An underwater drone hangs from its tether by this part, which must pass a 150 N upward snatch, and the tether's twist, into a plastic shell. Take z = 0 at the top of the 70 mm tube that lies right below, with z up and y aft. The shell has a pocket 16.4 mm round with two flats 13.2 mm apart, a roof at z = 6, and a 7.3 mm hole that comes out at z = 8.5. There a rubber boot with a bore of 5.8 mm, 8.8 mm deep, must hold on. The tether enters from above: a 4 mm jacket, load fibres, and a data pair in a 2 mm sheath that leaves aft, close over the tube. The pull must not load the pair. Sea water surrounds everything; 3,000 are needed a year.

The pull has to leave the tether through its fibres. I give the underside a basket 10 mm across and 4.8 mm deep for resin, crossed by a hole for a 2 mm pin. The fibres are hitched round the pin, which sees 150/(2 x 3.14) = 24 MPa in shear. Bending is worse: bare, and pulled at the middle of its 8.7 mm span across the basket, the pin would see 150 x 8.7/4/0.785 = 415 MPa, past the yield of annealed stainless steel. So the resin must fill the 1.2 mm between the pin and the basket's roof; over some 15 mm2 it then bears only 150/15 = 10 MPa, and keeps the pin straight. The pin sits 2.5 mm forward of the centre, clear of the 4 mm slot by which the pair leaves aft.

A 16 mm flange, 6 mm high, bears on the pocket's roof, and flats 13 mm apart take the twist. The stem's 4.4 mm bore leaves room for resin round the jacket, and its mouth flares to 5.2 mm so that no edge cuts the jacket. Outside, a 6.1 mm neck lies under a 6.8 mm barb that tapers to 5.8 mm, so the boot slides on and stays. Even with the full 150 N in it, the neck would see only 11 MPa.

All this is round except slot, flats and pin hole, so it is turned from 6061 bar, then milled and drilled, and anodised against sea water.

The model, in build123d:

```python
"""Tether anchor. The tether's jacket is potted in the stem, under a flared mouth. Its fibres are hitched round the pin and potted in the basket;
its sheathed pair leaves by the slot. The barb holds the boot."""

from build123d import *

ANCHOR_D, ANCHOR_H, STEM_D, STEM_H, ANCHOR_SLOT, BASKET_D = 16, 6, 6.8, 11, (4, 4.8), 10
STEM_BORE, STEM_MOUTH, ANCHOR_PIN = 4.4, (5.2, 0.7), (2, 12, -2.5, 2.6)  # the pin's diameter, length, y and z
ANCHOR_FLATS = 13
NECK_D = 6.1
NECK_L = 3
BARB_L = 5.5
BOOT_BORE = NECK_D - 0.3
UP, DOWN = (Align.CENTER, Align.CENTER, Align.MIN), (Align.CENTER, Align.CENTER, Align.MAX)
CUT = Mode.SUBTRACT
OVER = 50  # larger than the part, for the box that leaves the flats


def half(*corners):
    """A half section in the XZ plane from corners (diameter, z) or (diameter, z, chamfer)."""
    plain, points = [Vector(c[0] / 2, c[1]) for c in corners], []
    for k, (corner, p) in enumerate(zip(corners, plain)):
        points += [p + (q - p).normalized() * corner[2] for q in (plain[k - 1], plain[(k + 1) % len(plain)])] if len(corner) > 2 else [p]
    return Plane.XZ * Face(Wire.make_polygon(points))


def groove(d0, d1, z, width):
    """Cuts a ring between two diameters, centred on z."""
    revolve(half((d0, z - width / 2), (d1, z - width / 2), (d1, z + width / 2), (d0, z + width / 2)), Axis.Z, mode=CUT)


STEM_TOP = ANCHOR_H + STEM_H
PIN_PLACE = Pos(ANCHOR_FLATS / 2, *ANCHOR_PIN[2:]) * Rot(0, 90, 0)

top, deep, (mouth, flare) = STEM_TOP, ANCHOR_SLOT[1], STEM_MOUTH
with BuildPart() as part:
    revolve(half((BASKET_D, 0), (ANCHOR_D, 0, 0.3), (ANCHOR_D, ANCHOR_H, 0.3), (STEM_D, ANCHOR_H), (STEM_D, top - BARB_L + 0.5), (BOOT_BORE, top),
                 (mouth, top), (STEM_BORE, top - flare), (STEM_BORE, deep), (BASKET_D, deep)), Axis.Z)
    groove(NECK_D, ANCHOR_D, top - BARB_L - NECK_L / 2, NECK_L)
    with Locations((0, ANCHOR_D / 2, 0)):
        Box(ANCHOR_SLOT[0], ANCHOR_D, ANCHOR_SLOT[1], align=UP, mode=CUT)
    Box(ANCHOR_FLATS, OVER, OVER, mode=Mode.INTERSECT)
    with Locations(PIN_PLACE):
        Cylinder(ANCHOR_PIN[0] / 2, ANCHOR_FLATS, align=DOWN, mode=CUT)

result = part.part
```
